Two of these drive a 5.5 kg robotic mower over wet grass and slopes, 40,000 a year in all. The axle runs 92 mm above the lawn at 35 rpm and gives 2 Nm, 4.5 Nm at peak. Measured outward from the wheel's inner face, the 10 mm shaft has two flats, 8 mm across, from 0 outward; a step at 27.9 mm stops an 18 mm washer under the nut, and a 36 mm cap covers both, held by three hooks 6 mm wide that catch 3.1 mm behind the washer's face. The wheel arch leaves a radius of 94 mm clear, and the wheel may be up to 50 mm wide.

The axle height sets the outer radius at 92 mm, 2 mm inside the arch. Grip comes from spikes 10.5 mm high on an 81.5 mm rim, in two rows of 24. The rows are staggered by half a pitch, so a spike meets the ground every 12 mm. The mould parts between the rows, and each row tapers away from that plane.

PP-GF30 is stiff enough for the spikes and takes up almost no water. At 4.5 Nm the flats press on the bore with 4500 / (6 × 25) = 30 MPa at their edges, so the hub grips them over nearly its whole 28 mm length.

The hub's outer face stands 0.1 mm beyond the shaft's step. The washer nips it by that much and no more, however tight the nut. Three slots in the 3 mm floor around it take the cap's hooks. The wheel is 42 mm wide and hollow from inside, with a dished, three-spoked face and three webs.

The part in CadQuery (millimetres):

```python
"""Wheel."""

import math
import cadquery as cq

WALL = 3
LEAN = math.tan(math.radians(0.65))  # draft of bosses, ribs and bores
WHEEL_W = 42
RIM_R = 81.5
WHEEL_R = 92
SPIKES = 24
SPOKES = 3
CAP_R, HUB_Z, HOOK = 18, (0, 28), 3
SHAFT_D = 10
SHAFT_FLATS = 8


def mirrored(half):
    return [*half, *((x, -y) for x, y in half[::-1])]


def polygon(points, z):
    return cq.Wire.makePolygon([cq.Vector(x, y, z) for x, y in points], close=True)


def rounded(wire, r, chosen):
    """The wire with a radius at each of its chosen corners."""
    face = cq.Face.makeFromWires(wire)
    return face.fillet2D(r, [v for v in face.Vertices() if chosen(v)]).outerWire()


def loft(*wires):
    return cq.Solid.makeLoft(list(wires), True)


def tray(x0, x1, y0, y1, r, z0, z1, slope):
    """A rounded block whose outline is given at z0 and draws in toward z1."""
    def outline(z, by):
        a, b, c, d = x0 + by, x1 - by, y0 + by, y1 - by
        wire = polygon([(a, c), (b, c), (b, d), (a, d)], z)
        return rounded(wire, max(r - by, 0.3), lambda v: True) if r else wire
    return loft(outline(z0, 0), outline(z1, slope * abs(z1 - z0)))


def turned(*points):
    """A half section (radius, z), revolved."""
    return cq.Workplane("XZ").polyline(points).close().revolve(360, (0, 0, 0), (0, 1, 0))


def post(root, tip, d, slope=LEAN):
    """A round boss or bore along z, d across at its tip and wider toward its root."""
    height = abs(tip - root)
    low, high = d / 2 + slope * height, d / 2
    if tip < root:
        low, high = high, low
    return cq.Solid.makeCone(low, high, height, cq.Vector(0, 0, min(root, tip)), cq.Vector(0, 0, 1))


def rib(x0, x1, root, tip, t=1.6):
    """A drafted rib along x, t thick at its tip."""
    grow = LEAN * abs(tip - root)
    return tray(x0 - grow, x1 + grow, -t / 2 - grow, t / 2 + grow, 0, root, tip, LEAN)


def spun(shape, count, start=0.0):
    return cq.Workplane("XY").newObject(
        [shape.rotate(cq.Vector(0, 0, 0), cq.Vector(0, 0, 1), start + 360 * k / count) for k in range(count)]
    )


def rounded_plan(points, z, r):
    return rounded(polygon(points, z), r, lambda v: 0 < v.X < RIM_R)


def kidney(by, z):
    """The outline of the pocket between two spokes, on the -x side."""
    outer, inner, half = 60.5 - by, 26.5 + by / 2, (33 + by) / 2

    def corner(r, side):
        angle = math.pi / SPOKES - math.asin(half / r)
        return (-r * math.cos(angle), side * r * math.sin(angle))

    wire = (
        cq.Workplane("XY", origin=(0, 0, z))
        .moveTo(*corner(inner, 1))
        .lineTo(*corner(outer, 1))
        .threePointArc((-outer, 0), corner(outer, -1))
        .lineTo(*corner(inner, -1))
        .threePointArc((-inner, 0), corner(inner, 1))
        .close()
        .val()
    )
    wire = rounded(wire, 10 - by / 2, lambda v: math.hypot(v.X, v.Y) > 45)
    return rounded(wire, 12, lambda v: math.hypot(v.X, v.Y) < 35)


def wheel_relief(d):
    """The hollows of the wheel's face: a dish, three kidney-shaped pockets and the grooves of the spokes, sunk d deeper."""
    top, more = WHEEL_W - d, d / 4

    def spoke(w):
        return mirrored([(-5, 12 + w), (58 - w / 3, 12 + w), (76 - w / 2, 27 + w), (95, 27 + w)])

    def flare(w):
        return mirrored([(54 + w, 5.5), (72 - w / 2, 20 - 1.6 * w), (76 - w, 7)])

    spokes = loft(*(rounded_plan(spoke(w - more), z, 9) for w, z in ((4.5, top - 7), (-4, top + 6))))
    pocket = loft(kidney(0.3 - more, top - 5.9), kidney(6.5 - more, top - 13))
    groove = tray(30 - more, 65 + more, -5 - more, 5 + more, 4.9 + more, top - 8, top + 1, -0.5)
    flares = loft(*(rounded_plan(flare(w - more), z, 2) for w, z in ((1.5, top - 2.2), (-0.5, top + 0.8))))
    return (
        turned((22.5 - more, top + 5), (22.5 - more, top + 0.5), (26 - more, top - 6), (61 + more, top - 6),
               (76 + more / 4, top - 1.2), (77.3 + more / 4, top + 0.5), (77.3 + more / 4, top + 5))
        .cut(spun(spokes, SPOKES))
        .union(spun(pocket, SPOKES))
        .union(spun(groove, SPOKES))
        .union(spun(flares, SPOKES))
    )


def wheel_room(d):
    """The open inside of the wheel, d under its face."""
    return cq.Workplane(obj=post(-1, WHEEL_W - d, 2 * (RIM_R + 0.2 - d))).cut(wheel_relief(d))


mid, floor = WHEEL_W / 2, HUB_Z[1]


def plan(less):
    return mirrored([(RIM_R - 1.2, 3.5 - less), (RIM_R + 2.5, 2.4 - less), (WHEEL_R - 2.5 * less, 1.2 - less)])


def spike(end):
    return loft(polygon(plan(0), mid), polygon(plan(0.45), end))


room = wheel_room(WALL / 2)
webs = cq.Workplane("XY").newObject(
    [room.intersect(web).val() for web in spun(rib(6, RIM_R - 2, WHEEL_W, 14), SPOKES, 60).vals()]
)

hook_slot = (
    cq.Workplane("XY", origin=(15, 0, floor - 4))
    .box(10, 2 * HOOK + 1, 5, centered=(False, True, False))
    .intersect(cq.Workplane("XY").circle(CAP_R + 0.15).extrude(floor))
)

shaft = (
    cq.Workplane("XY", origin=(0, 0, -1))
    .circle((SHAFT_D + 0.15) / 2)
    .extrude(floor + 2)
    .intersect(
        cq.Workplane("XY", origin=(0, 0, -1))
        .box(2 * SHAFT_D + 1, SHAFT_FLATS + 0.1, floor + 2, centered=(True, True, False))
    )
)

lead_in = cq.Workplane(obj=post(0, 1, SHAFT_D - 0.4, 1)).intersect(
    cq.Workplane(obj=tray(-8, 8, -SHAFT_FLATS / 2 - 0.35, SHAFT_FLATS / 2 + 0.35, 0, 0, 1, 0.4))
)

wheel = (
    turned((0, 0), (RIM_R - 0.4, 0), (RIM_R, mid), (RIM_R - 0.4, WHEEL_W - 2), (RIM_R - 2, WHEEL_W), (0, WHEEL_W))
    .cut(wheel_relief(0))
    .cut(wheel_room(WALL + 0.2))
    .union(turned((RIM_R - 1, mid - 1.6), (RIM_R + 1.4, mid - 1), (RIM_R + 1.4, mid + 1), (RIM_R - 1, mid + 1.6)))  # ridge between the two rows
    .union(spun(spike(WHEEL_W - 2.5), SPIKES, 180 / SPIKES))
    .union(spun(spike(1), SPIKES))
    .union(cq.Workplane(obj=post(WHEEL_W - 1, floor - WALL, 2 * CAP_R + 5.6)))
    .union(cq.Workplane(obj=post(floor - 1, HUB_Z[0], 15)))
    .union(webs)
    .cut(cq.Workplane(obj=post(WHEEL_W + 1, floor, 2 * CAP_R + 0.3)))
    .cut(spun(hook_slot.val(), SPOKES))  # slots for the cap's hooks
    .cut(shaft)
    .cut(lead_in)
)

result = wheel
```
